Along each upper side of a tote carrier's welded frame runs a member on which three transfer lanes stand. Positions are from the vehicle's front face.

- It lies on four 38.1 mm square posts, centred at 27.3, 602.5, 1,137.5 and 1,672.7 mm.
- A folded band wraps it. At each end the band's inner face is 8.25 mm inside the body's end (the body is 1,700 mm long), with a 3 mm inside bend radius.
- Each lane is placed by a 6 mm dowel, at 193.65, 728.65 and 1,263.65 mm. Neighbouring lanes must keep their pitch within 1.5 mm.
- M6 screws from above: lanes at 163.3, 506.7, 698.3, 1,041.7, 1,233.3 and 1,576.7; band and end walls at 95, 602.5, 1,137.5, 1,615 and 1,645.
- Each lane presses with up to 310 N at two places, 141 mm either side of its middle, when its load leaves over this side.
- 50 a year.

Strength hardly matters here. The first span sees about 48 Nm, and a 38.1 mm square S235 tube with a 3.2 mm wall stays under 15 MPa, even with a hole in its top wall. I choose that size because it sits flush on the posts.

The wall would hold only three turns of an M6 thread, so the eleven screw places are 9 mm holes for rivet nuts. The three dowel holes are 6.4 mm, which leaves a lane 0.2 mm of play each way.

Welding pulls a long frame out of true. So the tube is sawn and welded in blank, and both rails are then drilled through one jig. The lanes' pitch comes from the jig and not from the welds.

The rail is 1,676.4 mm long. Each sawn end stops 3.5 mm short of the band's inner face, so its sharp edge stays out of the bend.

The part in OpenSCAD (millimetres):

```openscad
/*
Top rail. Both rails are drilled through one jig on the welded frame, so that the lanes and end walls don't take on its error.

The origin is in the middle of the tube, 850 behind the vehicle's front face; x runs to the rear, z up.
*/

$fn = 96;

T_COVER = 1.9;
T_BAND = 3.04;
T_LUG = 6.35;
T_PLATE = 12.7;
TUBE = 38.1;
TUBE_WALL = 3.175;
TUBE_R = 6.35;
SEAM = 0.5;
RIVET_NUT = 9;
LENGTH = 1700;
MIDDLE = LENGTH / 2;
FRONT_DEPTH = 65;
REAR_DEPTH = 25;
INSET = T_COVER + T_LUG;
TOP_RAIL_L = LENGTH - 2 * (INSET + T_BAND + SEAM);
WALL_SCREW = 33;
CORNER_SCREW_Y = 1615;
LANE_PITCH = 535;
LANE_Y = [for (k = [0:2]) FRONT_DEPTH + 270 + k * LANE_PITCH];
DIVIDE_Y = [for (k = [0:1]) LANE_Y[k] + LANE_PITCH / 2];
CHEEK_IN = 135;
CHEEK_Y = CHEEK_IN + T_PLATE / 2;
FOOT_SCREW = 24;
LANE_SOCKET = 6.4;
SIDES = [-1, 1];
eps = 0.1;

module rounded_square(size, r) {
    offset(r) square(size - 2 * r, center = true);
}

// Hollow section along x, about the origin.
module tube(length) {
    rotate([90, 0, 90])
        linear_extrude(length, center = true)
            difference() {
                rounded_square(TUBE, TUBE_R);
                rounded_square(TUBE - 2 * TUBE_WALL, TUBE_R - TUBE_WALL);
            }
}

// Holes through the top wall of a tube.
module wall_holes(ys, d) {
    for (y = ys)
        translate([y - MIDDLE, 0, TUBE / 2 - TUBE_WALL - eps])
            cylinder(d = d, h = TUBE_WALL + 2 * eps);
}

LANE_SCREW_Y = [for (y = LANE_Y, s = SIDES) y + s * (CHEEK_IN + T_PLATE + FOOT_SCREW)];
LANE_DOWEL_Y = [for (y = LANE_Y) y - CHEEK_Y];
WALL_Y = [FRONT_DEPTH - T_BAND, LENGTH - REAR_DEPTH + T_BAND];
WALL_SCREW_Y = [WALL_Y[0] + WALL_SCREW, WALL_Y[1] - WALL_SCREW];
TOP_NUT_Y = concat(WALL_SCREW_Y, DIVIDE_Y, [CORNER_SCREW_Y], LANE_SCREW_Y);

difference() {
    tube(TOP_RAIL_L);
    wall_holes(TOP_NUT_Y, RIVET_NUT);
    wall_holes(LANE_DOWEL_Y, LANE_SOCKET);
}
```
